This pin is the hinge of one gripper jaw. Distances count from the housing's front face.

- Housing: 36 mm thick, with a 15 mm slot in the middle; the 5 mm bore ends on a vented floor 34.5 mm deep and narrows to 4.8 mm over the last 0.5 mm
- Jaw: 14.85 mm wide, fills the slot; an M3 set screw at mid-slot, 18 mm deep, must lock the pin to it
- The pin turns 18° in the greased, hard-anodised housing at every stroke
- Load: up to 650 N across the pin, from the jaw
- The rear face may be bolted to a machine, so the pin goes in and comes out from the front
- Coolant mist
- 3,000 needed a year

Hard-anodised bores would soon wear a soft pin, and coolant mist would rust plain steel. I use 420 stainless: turned from bar, hardened to 50 HRC and ground to 4.95 mm.

The pin is 35 mm long. It stops on the bore's floor and stands 0.5 mm proud at the front. An M3 thread in that end, 6 mm deep, takes a puller. Both ends taper to 4.3 mm over 0.9 mm, which also clears the narrow end of the bore.

A neck of 4.4 mm, 3.2 mm wide, lies 18 mm behind the front face. The set screw bites there, and any burr it raises stays below the ground surface. Taken as a beam over the 15 mm slot, 650 N gives 1,220 N mm, or 146 MPa at the neck, which is low for this steel.

The part in FreeCAD (millimetres):

```python
"""Pivot pin. The origin is the middle of its neck, 18 mm behind the housing's front face; z points to the front."""

import FreeCAD as App
import Part
from FreeCAD import Vector
from math import radians, tan

WIDTH = 36
MOUTH = 0.2
PITCH = {2.5: 0.45, 3: 0.5, 4: 0.7, 5: 0.8}
DRILL_POINT = 140
PIVOT_D = 5
PIN_D, PIN_PROUD, PIN_END_D, PIN_LEAD = PIVOT_D - 0.05, 0.5, 4.3, 0.9
PIN_L = 35
PIN_FRONT = WIDTH / 2 + PIN_PROUD  # from its neck
PIN_THREAD, PIN_TAP, PIN_DRILL = 3, 6, 7.5  # for a puller
PIN_NECK_D, PIN_NECK_W = 4.4, 3.2  # takes the set screw


def turned(outline):
    """A solid of revolution about z from its (radius, z) outline."""
    points = [Vector(x, 0, z) for x, z in outline]
    face = Part.Face(Part.makePolygon(points + points[:1]))
    return face.revolve(Vector(0, 0, 0), Vector(0, 0, 1), 360)


def point_length(d):
    """The length of a drill's point."""
    return d / 2 / tan(radians(DRILL_POINT / 2))


def hole(*steps, mouth=0.0, point=False):
    """A stepped hole down from z = 0: (diameter, depth) from the mouth inward."""
    r = steps[0][0] / 2
    outline, z = [(0, 0), (r + mouth, 0)], -mouth
    for d, depth in steps:
        outline += [(d / 2, z), (d / 2, -depth)]
        z = -depth
    outline.append((0, z - point * point_length(steps[-1][0])))
    return turned(dict.fromkeys(outline))


def tapped(d, tap, drill, mouth=MOUTH, point=True):
    """A blind tapped hole, plain at its major diameter."""
    return hole((d, tap), (d - PITCH[d], drill), mouth=mouth, point=point)


r = PIN_D / 2
fore, aft = ([(PIN_NECK_D / 2, PIN_NECK_W / 2), (r, PIN_NECK_W / 2), (r, end - PIN_LEAD), (PIN_END_D / 2, end), (0, end)] for end in (PIN_FRONT, PIN_L - PIN_FRONT))
pin = turned([(x, -z) for x, z in reversed(aft)] + fore)
puller_hole = tapped(PIN_THREAD, PIN_TAP, PIN_DRILL, MOUTH / 2)
pin = pin.cut(puller_hole.translated(Vector(0, 0, PIN_FRONT)))

result = pin
Part.show(result)
```
